A Pirani gauge head with a plain 12.7 mm tube plugs into the stainless vacuum manifold of a sputter coater, and this port must hold and seal it at 0.02 mbar yet let it go without tools. Distances run outwards from the floor of a 16.1 mm socket in the manifold, which has a 10 mm way and is 5 mm deep at its crown; the port stays in it for good, and the gauge tube's end stops at 10 mm. A 12.5 x 2.5 O-ring seals on the tube, squeezed to 1.9 mm by a loose ring, 18.9 mm across and 5 mm long, under a hand nut with 8 mm of M24 x 1 thread; yearly need is 200.

One turned piece of 304L does the work of spigot, guide and O-ring seat. It is welded into the manifold, hence the low-carbon grade.

The 16 mm spigot is 14 mm long. With 5 mm in the socket, 9 mm stays free for the torch, and the thread stands clear of the weld. Inside, the way is 10 mm for the first 10 mm and then opens to 13 mm. That step stops the gauge tube, which the air pushes inwards with 0.1 × π/4 × 12.7² = 13 N. The 13 mm bore then guides the tube for 15 mm, with 0.3 mm of play.

The O-ring's seat is 19 mm wide and 5 mm deep. It takes the squeezed ring and the first 3.1 mm of the loose ring, which is so kept central. Under the M24 thread some 1.9 mm of wall is left round the seat. Bore and seat are cut in one chucking, so the O-ring lies true to the tube.

CAD program (build123d, mm):

```python
"""Gauge port."""

from build123d import *

GAUGE_SPIGOT_D, GAUGE_SPIGOT_L, GAUGE_THREAD, GAUGE_PORT_L, GAUGE_STOP, GAUGE_SEAL_D, GAUGE_SEAL_AT = 16, 14, 24, 30, 10, 19, 25
GAUGE_BORE = 13
GAUGE_WAY = 10
EDGE = 0.5
THREAD_LEAD = 0.7
CUT = Mode.SUBTRACT


def drum(d, z0, z1, mode=Mode.ADD):
    with Locations((0, 0, (z0 + z1) / 2)):
        Cylinder(d / 2, abs(z1 - z0), mode=mode)


def bore(d, z0, z1):
    drum(d, z0, z1, CUT)


def rims(builder, d, *heights):
    """The round edges of that diameter at those heights."""
    return builder.edges().filter_by(GeomType.CIRCLE).filter_by(lambda e: abs(2 * e.radius - d) < 0.01 and any(abs(e.arc_center.Z - z) < 0.01 for z in heights))


with BuildPart() as port:
    drum(GAUGE_SPIGOT_D, 0, GAUGE_SPIGOT_L)
    drum(GAUGE_THREAD, GAUGE_SPIGOT_L, GAUGE_PORT_L)
    chamfer(rims(port, GAUGE_THREAD, GAUGE_SPIGOT_L, GAUGE_PORT_L), THREAD_LEAD)
    bore(GAUGE_WAY, 0, GAUGE_STOP)
    bore(GAUGE_BORE, GAUGE_STOP, GAUGE_PORT_L)
    bore(GAUGE_SEAL_D, GAUGE_SEAL_AT, GAUGE_PORT_L)
    chamfer(rims(port, GAUGE_SEAL_D, GAUGE_PORT_L) + rims(port, GAUGE_SPIGOT_D, 0), EDGE)

result = port.part
```
